A motor's front ball bearing, 52 mm outside, sits in the end shield with its back face 0.1 mm below the face of the surrounding boss, and something must keep it there when a coupling pushes the shaft inward with 300 N, of which a spring washer at the other end takes 110 N. From the bearing's axis, the boss face reaches 32 mm radius, and two arms flush with it, 11 mm wide, have M4 threaded holes 43 mm above and below; the bearing's turning inner ring is 33.6 mm across, and a flat insulating plate, 106 mm across, is clamped against the back of the part by the same screws. The place is dry but hot, and 20,000 are needed a year.

The net load is 190 N, pushing on the outer ring and held by two screws 86 mm apart. A flat plate does this, and also gives the insulating plate a flat seat.

The hole is 46 mm: it laps 3 mm onto the bearing's outer ring, and stays 6 mm clear of the inner one. The disc has the boss's 32 mm radius, with a 20 mm wide ear to each screw, blended in with 12 mm radii.

The weakest section runs straight across the hole, midway between the screws, where two 9 mm strips remain. Taking the screws as plain supports, the moment is 95 N x (43 - 15.6) mm = 2,600 N·mm. At 2 mm thickness that gives 217 MPa, so I choose S355 sheet, which yields at 355 MPa. The part is pierced and blanked in one stroke of a compound die, then zinc plated.

The model, in OpenSCAD:

```openscad
// Bearing retainer. Lies behind the front bearing's outer ring, and takes the thrust that pushes the shaft in.

$fn = 96;

BOSS_R = 32;
RETAINER_T = 2;
RETAINER_HOLE = 46;
SWITCH_SCREW = 43;
PLATE_SCREWS = [[0, SWITCH_SCREW], [0, -SWITCH_SCREW]];

module outline() {
    // Rounds the inner corners where the ears meet the boss
    offset(r = -12) offset(delta = 12) {
        circle(r = BOSS_R);
        hull()
            for (p = PLATE_SCREWS)
                translate(p) circle(r = 10);
    }
}

linear_extrude(height = RETAINER_T)
    difference() {
        outline();
        circle(d = RETAINER_HOLE);
        for (p = PLATE_SCREWS)
            translate(p) circle(r = 2.25);
    }
```
